Four small gear drives move a toy robot's arms and wheels. In each, a motor turns a worm, which drives a gear and must hold it when the power is off.

Distances are along the shaft from the motor's face.
- Motor shaft: 2 mm, knurled, ending at 9 mm. The motor's boss stands out 1.6 mm.
- Gear: PA6, module 0.5, 24 straight teeth, 20° pressure angle. Its axis crosses the shaft's line at right angles, 8.5 mm to the side, at 8.3 mm.
- One turn of the shaft moves the gear by one tooth.
- Up to 13,000 rpm, and 1.1 mN m from the motor.
- A child who pushes the toy puts 6 N of thrust on the thread.
- Greased, indoors.
- Needed: 400,000 a year.

One tooth per turn means a single start with a lead of π × 0.5 = 1.57 mm. The 8.5 mm offset less the gear's 6 mm pitch radius leaves a pitch diameter of 5 mm. The lead angle is then 5.7°, so the thread locks once friction passes about 0.1; the motor's own drag helps.

I choose acetal, which slides well on the PA6 gear. The worm is moulded with the parting plane through its axis, and a core pin on a slide forms the bore.

Six turns make it 9.4 mm long. It starts 2.4 mm from the motor, clear of the boss, and reaches 3.5 mm past the gear's centre line. The blind bore is 1.91 mm for a press fit on the knurl and 7 mm deep, so the shaft's end stays 0.4 mm short of the bottom. At the thread's root the wall is 0.9 mm.

CAD program (CadQuery, mm):

```python
"""Worm. One start, right-handed, pressed on the motor's shaft. Its section is swept round with the lead.

Z runs along the shaft, away from the motor; Z = 0 is the worm's near end, 2.4 mm from the motor's face.
"""

import math
import cadquery as cq

MODULE = 0.5
PRESSURE_ANGLE = 20
BACKLASH = 0.06
WORM_PITCH_D = 5
WORM_TURNS = 6
WORM_FROM = 2.4
WORM_LEAD = math.pi * MODULE
SHAFT_L = 9
WORM_BORE = 1.91  # on the motor's knurled shaft


def tan(angle):
    return math.tan(math.radians(angle))


def polar(r, angle):
    return r * math.cos(math.radians(angle)), r * math.sin(math.radians(angle))


def turned(profile):
    """A solid of revolution from its (radius, height) corners."""
    return cq.Workplane("XZ").polyline(profile).close().revolve(360, (0, 0, 0), (0, 1, 0))


def worm_bore():
    r = WORM_BORE / 2
    return turned([(0, -1), (r + 0.2, -1), (r + 0.2, 0), (r, 0.3), (r, SHAFT_L - WORM_FROM + 0.4), (0, SHAFT_L - WORM_FROM + 0.4)])


root, tip = WORM_PITCH_D / 2 - 1.25 * MODULE, WORM_PITCH_D / 2 + MODULE
crest = 180 / WORM_LEAD * (WORM_LEAD / 2 - 1.5 * BACKLASH - 2 * MODULE * tan(PRESSURE_ANGLE))
flank = 360 / WORM_LEAD * (tip - root) * tan(PRESSURE_ANGLE)
falling, rising = (
    [polar(tip - (tip - root) * k / 6, s * (crest + flank * k / 6)) for k in range(7)] for s in (1, -1)
)
rising.reverse()

turn = (
    cq.Workplane("XY")
    .moveTo(*polar(tip, -crest))
    .threePointArc(polar(tip, 0), polar(tip, crest))
    .spline(falling[1:], includeCurrent=True)
    .threePointArc(polar(root, 180), polar(root, -crest - flank))
    .spline(rising[1:], includeCurrent=True)
    .close()
    .twistExtrude(WORM_LEAD, 360)
)

worm = turn
for k in range(1, WORM_TURNS):
    worm = worm.union(turn.translate((0, 0, k * WORM_LEAD)))

result = worm.cut(worm_bore())
```
